On a spraying drone's landing gear, a crossbar ties each pair of legs, splayed by 10°, and this part fixes the bar's end to a leg without drilling the leg. The leg is a 30 mm aluminium tube. The bar ends in a flat tongue, 12 mm thick and 18 mm wide at its tip, with a hole for an M6 bolt whose axis is square to the leg and 32 mm from the leg's axis; the tongue runs 12 mm past the bolt toward the leg, and the bar's thick shoulder starts 17 mm on the other side. In a hard landing the bar pulls with 260 N, and people who lift the machine by it put 240 N along each leg. Its height on the leg is set at assembly. 1,200 a year, for muddy and wet service.

Grip and fork share one profile, so I extrude it in 6061-T6, saw it to 34 mm, mill bore and slot to size, mill round the ears, drill and slit it. Extruding holds such widths only to about 0.3 mm, so the die leaves 0.4 mm of stock on the bore's wall and on each side of the slot.

The ring is 38 mm outside with a 30.1 mm bore. A 5 mm slit runs between two lugs, drawn together by an M5 screw 23.5 mm from the axis, which threads into the far lug. At a preload of 3 kN, friction holds at least 2 × 0.15 × 3,000 = 900 N along the leg, against 240. The leg keeps its full wall, and the height stays adjustable.

Two 4 mm ears take the tongue in a 12.2 mm slot. They end 14 mm past the bolt, 3 mm short of the bar's shoulder. The landing pull presses on them with just 260 / (2 × 4 × 6) = 5 MPa. The slot starts 18 mm from the leg's axis, so the tongue can turn on its bolt to suit the splay: at 10° its corner reaches 12 × cos 10° + 9 × sin 10° = 13.4 mm from the bolt toward the leg, and the slot gives 14.

CAD program (OpenSCAD, mm):

```openscad
// Leg collar.

$fn = 96;
eps = 0.01;

CLEAR_5 = 5.5;
CLEAR_6 = 6.6;
TAP = 5;

LEG_D = 30;
COLLAR_D = 38;
COLLAR_H = 34;
COLLAR_BOLT = 32;
COLLAR_EAR_R = 14;
TONGUE_T = 12;
COLLAR_EAR_T = 4;
COLLAR_LUG = 8;
COLLAR_CLAMP_Y = 23.5;
COLLAR_LUG_TOP = 29;
SLIT = 5;
LUG_R = 2;
TIP_R = 11;

tip = COLLAR_BOLT + COLLAR_EAR_R;
h = COLLAR_H / 2;

// A hole from its mouth along the turned z axis.
module drilled(at, turn, d, depth) {
    translate(at) rotate(turn) translate([0, 0, -1])
        cylinder(d = d, h = depth + 1);
}

module lugs() {
    hull() {
        translate([-COLLAR_LUG, 0]) square([2 * COLLAR_LUG, 1]);
        for (s = [-1, 1])
            translate([s * (COLLAR_LUG - LUG_R), COLLAR_LUG_TOP - LUG_R]) circle(LUG_R);
    }
}

module collar_section() {
    ear_w = TONGUE_T + 0.2 + 2 * COLLAR_EAR_T;
    difference() {
        union() {
            circle(d = COLLAR_D);
            translate([0, -ear_w / 2]) square([tip, ear_w]);
            lugs();
        }
        circle(LEG_D / 2 + 0.05);
        translate([COLLAR_D / 2 - 1, -(TONGUE_T + 0.2) / 2]) square([60, TONGUE_T + 0.2]);
    }
}

// Side view: the ears taper towards a rounded tip.
module side_outline() {
    corner_z = COLLAR_EAR_R - 2;
    turn = 90 - atan2(h - corner_z, tip - 20);
    arc_z = corner_z - TIP_R * tan(turn / 2);
    hull() {
        translate([-30, -h]) square([50, COLLAR_H]);
        for (s = [-1, 1])
            translate([tip - TIP_R, s * arc_z]) circle(TIP_R);
    }
}

module collar() {
    difference() {
        intersection() {
            linear_extrude(COLLAR_H + 2 * eps, center = true) collar_section();
            rotate([90, 0, 0]) linear_extrude(60, center = true) side_outline();
        }

        // Clamping slit
        translate([-SLIT / 2, 0, -h - 1]) cube([SLIT, COLLAR_LUG_TOP + 1, COLLAR_H + 2]);

        // Bolt through the ears
        drilled([COLLAR_BOLT, -TONGUE_T / 2 - 0.1 - COLLAR_EAR_T, 0], [-90, 0, 0],
                CLEAR_6, TONGUE_T + 2 * COLLAR_EAR_T + 3);

        // Clamp screw: clearance in one lug, thread in the other
        drilled([-COLLAR_LUG, COLLAR_CLAMP_Y, 0], [0, 90, 0], CLEAR_5, COLLAR_LUG + 1);
        drilled([COLLAR_LUG, COLLAR_CLAMP_Y, 0], [0, -90, 0], TAP, COLLAR_LUG);
    }
}

collar();
```
